- Job: right-hand wall of a gun cabinet, and the frame edge beside the door's hinges.
- Datum: outer front lower corner; x inward, y rearward, z up. The cabinet is 300 mm deep and 1,400 mm high.
- Door: axis at x = 53, y = 14. The shut leaf's edge is at x = 32 and needs a 2 mm gap. Its corner sweeps a 23.7 mm radius.
- A lip on the door lies at y = 14–16 and reaches out to x = 16. This wall must trap it if the hinge pins are cut.
- Top and bottom panels have 30 mm front borders, mitred to this part.
- The back panel's rear face is at y = 298.5 and needs a 20 mm welding lap.
- Load: the open door bears on the frame edge with 1.8 kN, directed outward and 30 degrees rearward.
- Indoors; 1,200 a year.

The opening door rules out a square return at the frame edge. The leaf's corner sweeps to 29.3 mm from the outer face, 0.7 mm into a square edge at 30 mm. I turn the return back at 45 degrees instead. It stiffens the edge, clears the corner and ends 12 mm deep, 2 mm in front of the lip. The lip reaches 14 mm behind the frame edge, but only 6 mm past the return's end. With the pins cut, the shut leaf can shift 2 mm toward the lock side, so 4 mm still catches.

The wall is one piece of 1.5 mm DC01, laser cut, folded and powder coated after welding. A 20 mm rear lap takes the spot welds to the back. Both ends are mitred, and the return is cut away over the last 27 mm for the head and sill.

The rearward part of the load, about 900 N at 29 mm, gives 50 MPa if it spreads over the full height. It will not spread so evenly. The outward part, about 1,560 N, would then bow the edge between floor and roof with 270 N m, which on its section modulus of some 700 mm³ is about 390 MPa, past the yield of DC01. The edge gives way to the stiffer door, which bears mostly near the corners, so the 50 MPa does not prove the edge strong enough. A push at one corner is more local and needs a test.

The part in CadQuery (millimetres):

```python
"""Hinge side. The origin is on the outer front corner at mid-height; x runs outward, so the part lies at negative x."""

from math import cos, radians, sin
import cadquery as cq

D = 300
H = 1400
WALL = 1.5
BEND = 2 * WALL
FLANGE = 20
BORDER = 30
STEP = 12
CLEAR = BORDER + STEP
JAMB_RETURN, JAMB_ANGLE = 14, 45  # reversed hinge jamb

OUTER_MITRE = [(BEND, 0), (BEND, BEND), (BORDER - BEND, BORDER - BEND)]  # steps across the bends are filled by the weld

a = radians(JAMB_ANGLE)
tip = BORDER - BEND + BEND * (1 + cos(a)) / sin(a)
end_x, end_y = tip - (JAMB_RETURN + BEND) * cos(a), (JAMB_RETURN + BEND) * sin(a)

# folded sheet: along the outside from the back lap to the jamb return, then back along the inside
sheet = (
    cq.Workplane("XY")
    .moveTo(FLANGE, D)
    .lineTo(BEND, D)
    .tangentArcPoint((0, D - BEND), relative=False)
    .lineTo(0, BEND)
    .tangentArcPoint((BEND, 0), relative=False)
    .lineTo(BORDER - BEND, 0)
    .tangentArcPoint((BORDER - BEND + BEND * sin(a), BEND + BEND * cos(a)), relative=False)
    .lineTo(end_x, end_y)
    .lineTo(end_x - WALL * sin(a), end_y - WALL * cos(a))
    .lineTo(BORDER - BEND + (BEND - WALL) * sin(a), BEND + (BEND - WALL) * cos(a))
    .tangentArcPoint((BORDER - BEND, WALL), relative=False)
    .lineTo(BEND, WALL)
    .tangentArcPoint((WALL, BEND), relative=False)
    .lineTo(WALL, D - BEND)
    .tangentArcPoint((BEND, D - WALL), relative=False)
    .lineTo(FLANGE, D - WALL)
    .close()
    .extrude(H / 2, both=True)
)

# mitred at both ends
end = [(0, 0), *OUTER_MITRE, (BORDER + WALL, BORDER - BEND)]
mitre = (
    cq.Workplane("XZ")
    .polyline([(x, z - H / 2) for x, z in end] + [(x, H / 2 - z) for x, z in end[::-1]])
    .close()
    .extrude(-D)
)
side = sheet.intersect(mitre)

# the jamb return stops short of both ends
notch = cq.Workplane("XY").box(CLEAR - BEND, CLEAR - WALL, BORDER - BEND, centered=False)
for z in (-H / 2, H / 2 - BORDER + BEND):
    side = side.cut(notch.translate((BEND, WALL, z)))

result = side.mirror("YZ")
```
